- Closes the top of an underwater drone's flooded head. A Doppler log under it looks up through it.
- Datum: x = 0 lies 1 mm ahead of the nose tip, aft positive; hull axis at z = 0.
- Opening in the head shell: x = 4 to 203, widest at x = 100 with 42.5 mm each side. The shell has a lip 2.2 mm under the outer surface.
- The outside continues the head's: crown at z = 53, 82, 73.5 and 58 at x = 13, 70, 124 and 181.
- The shell offers three lugs, 3 mm thick with 2.9 mm holes, tops at (46, ±26, 31) and (186, 0, 47). Tools reach them only from below.
- The log is 56 mm across, centred at x = 75, top at z = 64.
- A foam arch hangs inside from x = 109 to 131 and must not slide aft.
- Trapped air must escape. Pressure is equal on both sides; sea water, -2 to 20 °C.
- Five a year.

Pressure is equal on both sides, so the cover only has to keep its shape and let sound through. A 2 mm wall does for that, though the loss in the log's beams needs a test. The double curve, with bosses inside, suits laser-sintered PA12; five a year would never repay a mould.

The edge's outline is drawn in by 0.2 mm, but its face slants, so it clears the shell by 0.18 mm at the sides, 0.14 mm at the nose and only 0.11 mm at the tail. Sintered parts of this length stray by more than that, so the edge is to be filed where it binds until the cover drops in. Because tools come only from below, three 7 mm bosses reach down to the lugs and hold M2.5 threaded inserts, so no screw shows outside. Two lugs, 2 mm thick, stand right behind the foam at x = 131.

Air collects along the crown, so fourteen 1.5 mm vents follow it at 15 mm spacing, each square to the surface. Three notches are cut into each side edge.

The model, in CadQuery:

```python
"""Upper cover."""

import math
import cadquery as cq

HEAD_R = 55.5
WALL = 2
HEAD_END = 232
GAP = 0.2  # by which the edge's outline is drawn in
HEAD_ROWS = [(1, 2, 3, 9, 6, 2), (2, 6.5, -3.5, 16.5, 6, 2), (5, 14, -12.5, 33, 5, 2), (13, 24.5, -22, 53, 4, 1.95),
             (23, 31, -29, 66, 3, 1.9), (35, 37.5, -36, 74.5, 2, 1.85), (49, 42.5, -42, 80, 1, 1.8), (70, 48, -48, 82, 0, 1.8),
             (94, 52, -52, 80, 0, 1.8), (124, 55, -55, 73.5, 0, 1.85), (150, HEAD_R, -HEAD_R, 66, 0, 1.9),
             (181, HEAD_R, -HEAD_R, 58, 0, 2), (205, HEAD_R, -HEAD_R, HEAD_R, 0, 2), (HEAD_END, HEAD_R, -HEAD_R, HEAD_R, 0, 2)]
COVER_EDGE = [(4, 0), (8.5, 13), (18, 23.5), (30, 31), (47, 37), (70, 41), (100, 42.5), (125, 41), (150, 35.5), (170, 29),
              (186, 21), (197, 12), (203, 0)]
COVER_RISE, COVER_SLOPE, COVER_APEX = 28, 8, (95, 0, -40)
COVER_NOTCHES = [(COVER_EDGE[0][0], 29, 4), (65, 102, 5.5), (150, 184, 1.8)]
VENT_D, VENT_PITCH, VENT_FIRST, VENT_COUNT = 1.5, 15, 46.5, 14
COVER_SEATS = [(46, -26, 31), (46, 26, 31), (186, 0, 47)]
THIN_FOAM_T = 22
DOME_FOAM_X = 109
HEAD_FOAM_R = 50.8


def polar(r, angle):
    return r * math.cos(math.radians(angle)), r * math.sin(math.radians(angle))


def loop(half, at):
    """A closed smooth outline through a half and its mirror image; at turns each pair of numbers into a point."""
    points = [at(u, v) for u, v in half + [(u, -v) for u, v in half[-2:0:-1]]]
    return cq.Wire.assembleEdges([cq.Edge.makeSpline(points, periodic=True)])


def even(rows, count=34):
    """Rows at even steps, on curves that pass through the given ones and never overshoot them."""
    steps = [math.hypot(b[0] - a[0], max(abs(v - u) for u, v in zip(a[1:4], b[1:4]))) for a, b in zip(rows, rows[1:])]
    rates = [[(v - u) / h for u, v in zip(a, b)] for a, b, h in zip(rows, rows[1:], steps)]
    slopes = [rates[0], *([2 * p * q / (p + q) if p * q > 0 else 0 for p, q in zip(a, b)] for a, b in zip(rates, rates[1:])), rates[-1]]
    out = []
    for i in range(count):
        s, k = i * sum(steps) / (count - 1), 0
        while k < len(steps) - 1 and s > steps[k]:
            s, k = s - steps[k], k + 1
        t, h = s / steps[k], steps[k]
        out.append([(1 + 2 * t) * (1 - t) ** 2 * a + t * (1 - t) ** 2 * h * p + t * t * (3 - 2 * t) * b + t * t * (t - 1) * h * q
                    for a, b, p, q in zip(rows[k], rows[k + 1], slopes[k], slopes[k + 1])])
    return out


def head_body(depth=0):
    """The head's outer body, or what lies that deep under its surface; an inner body runs past the open end."""
    rows, wires = even(HEAD_ROWS), []
    for k, (x, *sizes, mid, power) in enumerate(rows):
        a, b = rows[max(k - 1, 0)], rows[min(k + 1, len(rows) - 1)]
        leans = [math.atan2(way * (b[i] - a[i]), b[0] - a[0]) for i, way in ((1, 1), (2, -1), (3, 1))]
        shift = depth * math.sin(leans[0])
        half, keel, crown = (size - way * (depth - shift * math.sin(lean)) / math.cos(lean) for size, lean, way in zip(sizes, leans, (1, -1, 1)))
        x += shift + (depth / 2 if k == len(rows) - 1 else 0)
        points = []
        for turn in range(-90, 270, 15):
            c, s = polar(1, turn)
            n, high = (power, crown - mid) if s > 0 else (2, keel - mid)
            points.append(cq.Vector(x, half * math.copysign(abs(c) ** (2 / n), c), mid + high * abs(s) ** (2 / n)))
        wires.append(cq.Wire.assembleEdges([cq.Edge.makeSpline(points, periodic=True, parameters=list(range(25)))]))
    return cq.Solid.makeLoft(wires)


def cover_zone(grow=0):
    """The cone that parts the upper cover from the shell; it cuts the surface aslant."""
    middle, length, width = (COVER_EDGE[0][0] + COVER_EDGE[-1][0]) / 2, COVER_EDGE[-1][0] - COVER_EDGE[0][0], max(y for _, y in COVER_EDGE)
    apex = cq.Vector(*COVER_APEX)

    def rim(far):
        def at(x, y):
            x = middle + (x - middle) * (1 + 2 * grow / length)
            return apex + (cq.Vector(x, y * (1 + grow / width), COVER_RISE + x * math.tan(math.radians(COVER_SLOPE))) - apex) * far
        return loop(COVER_EDGE, at)
    return cq.Solid.makeLoft([rim(0.75), rim(1.8)], True)


cover = cq.Workplane(obj=head_body()).intersect(cover_zone(-GAP)).cut(head_body(WALL))

for x0, x1, high in COVER_NOTCHES:
    notches = (
        cq.Workplane("XY", origin=((x0 + x1) / 2, 0, 20))
        .rarray(1, 71, 1, 2)
        .box(x1 - x0, 49, 50, centered=(True, True, False))
        .cut(cover_zone(-high))
    )
    cover = cover.cut(notches)

inside = head_body(1)
seats = (
    cq.Workplane("XY")
    .pushPoints(COVER_SEATS)
    .cylinder(40, 7 / 2, centered=(True, True, False))
    .intersect(inside)
)
cover = cover.union(seats)

seat = DOME_FOAM_X + THIN_FOAM_T  # lugs for the foam
lugs = (
    cq.Workplane("XY", origin=(seat + WALL / 2, 0, HEAD_FOAM_R + 2))
    .rarray(1, 30, 1, 2)
    .box(WALL, 14, 80 - (HEAD_FOAM_R + 2), centered=(True, True, False))
    .intersect(inside)
)
cover = cover.union(lugs)

insert_holes = (
    cq.Workplane("XY")
    .pushPoints(COVER_SEATS)
    .cylinder(5.5, 3.5 / 2, centered=(True, True, False))
)
cover = cover.cut(insert_holes)

crown = cq.Edge.makeSpline([cq.Vector(row[0], 0, row[3]) for row in even(HEAD_ROWS)])
vents = [(VENT_FIRST + k * VENT_PITCH) / crown.Length() for k in range(VENT_COUNT)]
places = [
    cq.Plane(crown.positionAt(u), xDir=(0, 1, 0), normal=crown.tangentAt(u).cross(cq.Vector(0, 1, 0))).location
    for u in vents
]
cover = cover.cut(cq.Workplane("XY").pushPoints(places).cylinder(6, VENT_D / 2))

result = cover
```
